Where a turning shaft leaves its housing, water and dirt must be kept out of the bearing just below. This part sits on the shaft, which is 25.01 mm in diameter there, and turns with it through half a turn. Take the bearing's top as datum. Its inner ring is 28.8 mm across outside, and its standing outer ring starts at 29.3 mm. The housing has a smooth 37.2 mm bore from 0.3 to 4 mm above the datum, where its top face ends. The seal is an O-ring of 34 x 1.5 mm with a PTFE glide ring 0.3 mm thick, running in that bore. Two switching cams of 25 mm bore stand on the part, with the lower one's underside at 7.5 mm. Expect splashing and short immersion at 5 to 60 °C, and 1,200 pieces a year.

The ring is exposed and wet, and its bore and seal groove need good concentricity. I turn it from 303 stainless, with bore, rim and groove in one chucking, and passivate it.

It is pressed on with 0.03 mm of interference at most, so it needs no screw and no second seal. A foot 28.5 mm across and 0.4 mm high touches only the bearing's inner ring; without it the ring would rub on the outer one.

The outside is 36.7 mm, which leaves 0.25 mm to the housing. The groove's 34 mm root leaves 1.6 mm to the bore. Less the 0.3 mm glide ring, the 1.5 mm cord has 1.3 mm, a squeeze of 13 %: light, to keep friction down.

The rim rises 2.5 mm above the housing. A 31 mm step, 1 mm high, then carries the cams at 7.5 mm and holds them clear of the rim.

CAD program (FreeCAD, mm):

```python
"""Neck ring."""

import FreeCAD as App
import Part
from FreeCAD import Vector

CHAMBER_H = 25.5
DIST_H = 16.5
HOUSING_H = 52
Z_HOUSING = CHAMBER_H + DIST_H
Z_DECK = Z_HOUSING + HOUSING_H
UPPER_BEARING = (25, 28.8, 29.3, 37)
UPPER_W = 7
Z_UPPER = 83
GROOVE_W = 1.9
SEAT_OVER = 0.01  # ground to h5 from here, the seats are the bearing makers' k5
UPPER_SEAT_D = UPPER_BEARING[0] + SEAT_OVER
NECK_D, NECK_STAND, NECK_STEP_D, NECK_FOOT_D, NECK_FOOT, NECK_SEAL_Z, NECK_SEAL_ROOT = 36.7, 2.5, 31, 28.5, 0.4, 2.2, 34
NECK_PRESS = 0.03  # the ring is pressed on, and draws off with the bearing
Z_NECK, Z_CAM = Z_UPPER + UPPER_W, Z_DECK + 3.5


def half_section(points):
    """The face of a turned shape from (diameter, z) corners."""
    corners = [Vector(d / 2, 0, z) for d, z in points]
    return Part.Face(Part.makePolygon(corners + corners[:1]))


def groove(d, root, z, width):
    """Corners of a groove about z, for a profile that runs toward +z."""
    return [(d, z - width / 2), (root, z - width / 2), (root, z + width / 2), (d, z + width / 2)]


NECK_L, NECK_BORE = Z_CAM - Z_NECK, UPPER_SEAT_D - NECK_PRESS
NECK_TOP = Z_DECK + NECK_STAND - Z_NECK
NECK_OUTSIDE = [(NECK_FOOT_D, 0), (NECK_FOOT_D, NECK_FOOT), (NECK_D, NECK_FOOT), *groove(NECK_D, NECK_SEAL_ROOT, NECK_SEAL_Z, GROOVE_W),
                (NECK_D, NECK_TOP - 0.2), (NECK_D - 0.4, NECK_TOP), (NECK_STEP_D, NECK_TOP), (NECK_STEP_D, NECK_L)]
NECK_INSIDE = [(NECK_BORE + 0.8, 0), (NECK_BORE, 0.4), (NECK_BORE, NECK_L)]

ring = half_section(NECK_OUTSIDE + NECK_INSIDE[::-1]).revolve(Vector(0, 0, 0), Vector(0, 0, 1), 360)

result = ring
Part.show(result)
```
